Two small gear motors drive a desk robot's wheels, back to back on one axle. This piece holds both against the body's flat underside, with their shafts in line. Datum: mid-axle, x along it, z up, in mm.

- Motor cans: 12 round with flats 10 apart, from x=±4 to ±18; either flat may be up. End caps and solder tags reach in to x=±1.
- Open gearboxes, 12 x 10, from x=±18 to ±27. The back plate is 0.8 thick; gears turn beyond it. Pillars stand at (y,z)=±(4.4,3.4) on the +x motor, mirrored on the other.
- Underside at z=5: pilot holes 1.7 wide and 5.6 deep at (±12,±11.2), for thread-forming 2 x 8 screws with 3.6 heads; a 2.5 round hole at (7,7.6); a slot 2.5 wide and 3.7 long at (-7,-7.6), pointing at the hole. Both are 2 deep. Over mid-axle, a slot 6.5 along x and 12.5 along y takes the motor leads up into the body.
- Desk at z=-22.
- Pressing on the robot forces each can's inner end down with 21 N; each motor's torque is 10 mN m.
- Volume: 100 a year.

Shafts in line come from one seat, so a single 90° vee runs under both cans. It touches their round sides and clears the lower flat by 0.2 mm, so a can's height doesn't depend on that flat.

The top face stops 0.3 mm short of the body. Four screws through 3 mm ears pull across that gap and press the upper flats on the underside, which also takes the motor torque. Two 2.2 mm pegs fit the hole and the slot and square the piece to the body.

Along the axle, each gearbox's back plate sits between the vee's end and a small key, with 0.2 mm on either side. The key fills the lower corner that has no pillar. Turning the motor over leaves that corner free, so either flat can be up. The middle is cut away for end caps and tags.

I print it in PETG, solid, on its bottom face. The vee then faces up, the clamp bends along the layers, and the ears grow from 45° feet without support.

CAD program (build123d, mm):

```python
"""Motor saddle. The origin lies in the middle of the axle, which runs along X."""

import math
from build123d import *

MOTOR_W = 12
MOTOR_H = 10
GEARBOX_L = 9
GEAR_PLATE_T = 0.8
MOTOR_X = 27  # front face of the gearbox
BED_CHAMFER = 0.3
M2_CLEAR = 2.4
NUT_PLAY = 0.15
PAN_D = 4
SADDLE_END, SADDLE_W, SADDLE_FLOOR = 21, 18, 2
SEAT_PLAY, END_PLAY, SEAT_START = 0.2, 0.2, 5
CLAMP_GAP = 0.3  # the screws pull across this gap, and the vee presses the cans' upper flats on the body's underside
EAR_T, EAR_W, EAR_SPAN, SADDLE_SCREW_AT = 3, 7.4, 29, (12, 11.2)
KEY_LEG = 1.9  # fills the corner of the gearbox that has neither pillar nor gear, whichever flat is up
PEG_D = 2.2
PEG_H = 1.5
PEG_AT = (7, 7.6)
SADDLE_SCREWS = [(sx * SADDLE_SCREW_AT[0], sy * SADDLE_SCREW_AT[1]) for sx in (1, -1) for sy in (-1, 1)]
PEGS = [(s * PEG_AT[0], s * PEG_AT[1]) for s in (1, -1)]
UP = (Align.CENTER, Align.CENTER, Align.MIN)
DOWN = (Align.CENTER, Align.CENTER, Align.MAX)

top, low, side = MOTOR_H / 2 - CLAMP_GAP, -MOTOR_H / 2 - SEAT_PLAY, MOTOR_W / 2 + SEAT_PLAY
vee = MOTOR_W / 2 * math.sqrt(2)  # how far below the axle the flanks of a 90 degree vee meet
plate_x, ear_z, ear_out = MOTOR_X - GEARBOX_L, top - EAR_T, (EAR_SPAN - SADDLE_W) / 2
with BuildPart() as saddle:
    with Locations((0, 0, top)):
        Box(2 * SADDLE_END, SADDLE_W, top - low + SADDLE_FLOOR, align=DOWN)
    # Four ears on 45 degree feet
    with BuildSketch(Plane.YZ.offset(SADDLE_SCREW_AT[0]), Plane.YZ.offset(-SADDLE_SCREW_AT[0])):
        Polygon((EAR_SPAN / 2, top), (-EAR_SPAN / 2, top), (-EAR_SPAN / 2, ear_z), (-SADDLE_W / 2, ear_z - ear_out),
                (SADDLE_W / 2, ear_z - ear_out), (EAR_SPAN / 2, ear_z), align=None)
    extrude(amount=EAR_W / 2, both=True)
    # The vee for both cans, with a lead-in
    with BuildSketch(Plane.YZ):
        flank = [(vee + low, low), (side, side - vee), (side, top - BED_CHAMFER), (side + BED_CHAMFER, top)]
        Polygon(*flank, *[(-y, z) for y, z in reversed(flank)], align=None)
    extrude(amount=SADDLE_END, both=True, mode=Mode.SUBTRACT)
    # Room for the end caps and the gearboxes; each back plate lies between the vee's end and a key
    with Locations((0, 0, low)):
        Box(2 * SEAT_START, 2 * side, MOTOR_H, align=UP, mode=Mode.SUBTRACT)
    for s in (1, -1):
        with BuildSketch(Plane.YZ.offset(s * (plate_x - END_PLAY))):
            Rectangle(2 * side, -2 * low)
        extrude(amount=s * GEARBOX_L, mode=Mode.SUBTRACT)
        with BuildSketch(Plane.YZ.offset(s * SADDLE_END)):
            Polygon((s * side, low), (s * side, low + KEY_LEG), (s * (side - KEY_LEG), low), align=None)
        extrude(amount=SADDLE_END - plate_x - GEAR_PLATE_T - END_PLAY, dir=(-s, 0, 0))
    # Two pegs square it to the body
    with Locations(*[(x, y, top) for x, y in PEGS]):
        Cylinder(PEG_D / 2, CLAMP_GAP + PEG_H, align=UP)
    chamfer(saddle.edges().group_by(Axis.Z)[-1], BED_CHAMFER)
    with Locations(*[(x, y, ear_z) for x, y in SADDLE_SCREWS]):
        Cylinder(M2_CLEAR / 2, EAR_T, align=UP, mode=Mode.SUBTRACT)
        Cylinder(PAN_D / 2 + NUT_PLAY, ear_out, align=DOWN, mode=Mode.SUBTRACT)

result = saddle.part
```
